- Pivot of a safety prop under a cart's lift table; it also turns the prop up and down.
- Distances are from the outer face of a welded fork, inward. Outer bracket 0 to 25 mm, prop 26 to 51, inner bracket 52 to 77. Both brackets have 25 mm reamed holes.
- The prop's bore is 25 mm with a flat 9.5 mm from its centre.
- A fitter turns it with a 30 mm socket wrench from outside. A sill with a hand hole stands 25.5 mm outside the fork.
- It is held at the inner end by an M10 x 20 bolt with a 2.5 mm washer.
- If the table settles on the prop, up to 22 kN presses on it midway.
- Needed: 200 a year. Indoors, rarely moved.

One turned piece can be pivot, key and wrench head together. The shank is 24.6 mm, which leaves 0.4 mm of play in holes that are in line only as well as the welded brackets allow. It is 78 mm long, 1 mm more than the fork, so the end bolt clamps its washer to the shaft and not to the bracket.

A flat 9.4 mm from the centre takes the prop along. It runs from the inner end to 25 mm from the head, so the shaft slides in from outside, and the outer bracket still has a full round to bear on. At the flat, 444 mm² remain: 22 kN in double shear gives 25 MPa. Bending governs: each half of the load, 11 kN, acts 19.75 mm from the middle of its bracket, which makes 217 N m. With the prop up, the flat stands upright and leaves a section modulus of 1430 mm³, so the stress is 152 MPa, half the 305 MPa at which normalised C45 yields.

The head is 34 mm across and 25 mm long, up to the sill. Its first 4 mm stay round as a collar; the rest is milled to a 30 mm hexagon. The blackened finish is enough indoors.

The model, in build123d:

```python
"""Prop shaft. A socket wrench turns it from outside the sill; its flat takes the prop along.
z = 0 is the head's inner face, which meets the fork's outer face; z points outward, so the shank lies at negative z"""

import math
from build123d import *

UP = (0, 0, 1)
DOWN = (0, 0, -1)
CUT = Mode.SUBTRACT
PITCH = {3: 0.5, 4: 0.7, 5: 0.8, 6: 1, 8: 1.25, 10: 1.5, 12: 1.75, 16: 2, 20: 2.5}
LEAD_IN = 1
BUSH_PLAY = 0.2
HEAVY_T = 25
PROP_PLAY = 1
PROP_PIVOT = 25
PROP_PIVOT_PLAY = 0.4
PROP_FLAT = 9.5
PROP_HEX = (30, 25)
PROP_FORK = 3 * HEAVY_T + 2 * PROP_PLAY  # over both brackets


def rounding(before, corner, after, radius):
    """Start, middle and end of the arc that rounds a corner."""
    a, b = (before - corner).normalized(), (after - corner).normalized()
    half = math.radians(a.get_angle(b)) / 2
    run = radius / math.tan(half)
    return corner + a * run, corner + (a + b).normalized() * (radius / math.sin(half) - radius), corner + b * run


def outline(*points):
    """A face through corners (x, y) or (x, y, radius)."""
    at = [Vector(*p[:2]) for p in points]
    corners = [rounding(at[k - 1], at[k], at[(k + 1) % len(at)], p[2]) if p[2:] and p[2] else (at[k],) for k, p in enumerate(points)]
    edges = []
    for this, following in zip(corners, corners[1:] + corners[:1]):
        if len(this) == 3:
            edges.append(Edge.make_three_point_arc(*this))
        if (following[0] - this[-1]).length > 1e-6:
            edges.append(Edge.make_line(this[-1], following[0]))
    face = Face(Wire(edges))
    return face if face.normal_at().Z > 0 else -face


def stepped(outside, inside=(), lead=LEAD_IN):
    """Half section of a round piece from (diameter, from, to) steps along z, with a lead-in on every edge."""
    raw = [(d / 2, z) for d, a, b in outside for z in (a, b)]
    if not inside:
        raw += [(0, outside[-1][2]), (0, outside[0][1])]
    raw += [(d / 2, z) for d, a, b in reversed(inside) for z in (b, a)]
    at, points = [Vector(*p) for p in raw], []
    for k, p in enumerate(at):
        a, b = at[k - 1] - p, at[(k + 1) % len(at)] - p
        size = min(lead, round(0.3 * min(a.length, b.length), 1))
        if p.X > 0 and b.cross(a).Z > 0 and size >= 0.3:
            points += [tuple(p + v.normalized() * size)[:2] for v in (a, b)]
        else:
            points.append((p.X, p.Y))
    return Plane.XZ * outline(*points)


def tapping(d, depth):
    """A blind tapped hole down from z = 0: thread, three more pitches of drilled hole, and the drill's point."""
    core, floor = (d - PITCH[d]) / 2, -depth - 3 * PITCH[d]
    section = outline((0, 0), (d / 2, 0), (d / 2, -depth), (core, -depth), (core, floor), (0, floor - 0.6 * core))
    return Solid.revolve(Plane.XZ * section, 360, Axis.Z)


def slab(x0, x1, y0, y1, z0, z1, mode=Mode.ADD):
    with Locations((x0, y0, z0)):
        Box(x1 - x0, y1 - y0, z1 - z0, align=Align.MIN, mode=mode)


def facing(origin, way):
    """A place whose z points this way; its y is up if the way is level."""
    way = Vector(way)
    return Location(Plane(origin, x_dir=(1, 0, 0) if abs(way.Z) > 0.9 else Vector(UP).cross(way), z_dir=way))


PROP_SHAFT_L, PROP_FLAT_END, PROP_COLLAR = PROP_FORK + PROP_PLAY, -HEAVY_T, 4


def prop_shaft_blank():
    return round_part([(PROP_PIVOT - PROP_PIVOT_PLAY, -PROP_SHAFT_L, 0), (PROP_HEX[0] + 4, 0, PROP_HEX[1])])


def round_part(outside, inside=(), lead=LEAD_IN):
    with BuildPart() as p:
        revolve(stepped(outside, inside, lead), Axis.Z)
    return p.part


flats, head = PROP_HEX
with BuildPart() as p:
    add(prop_shaft_blank())
    with BuildSketch(Plane.XY.offset(PROP_COLLAR)):
        Circle(flats)
        RegularPolygon(flats / 2, 6, major_radius=False, mode=CUT)
    extrude(amount=head, mode=CUT)
    slab(-PROP_PIVOT, PROP_PIVOT, PROP_FLAT - BUSH_PLAY / 2, PROP_PIVOT, -PROP_SHAFT_L, PROP_FLAT_END, CUT)
    with Locations(facing((0, 0, -PROP_SHAFT_L), DOWN)):
        add(tapping(10, 20), mode=CUT)

result = p.part
```
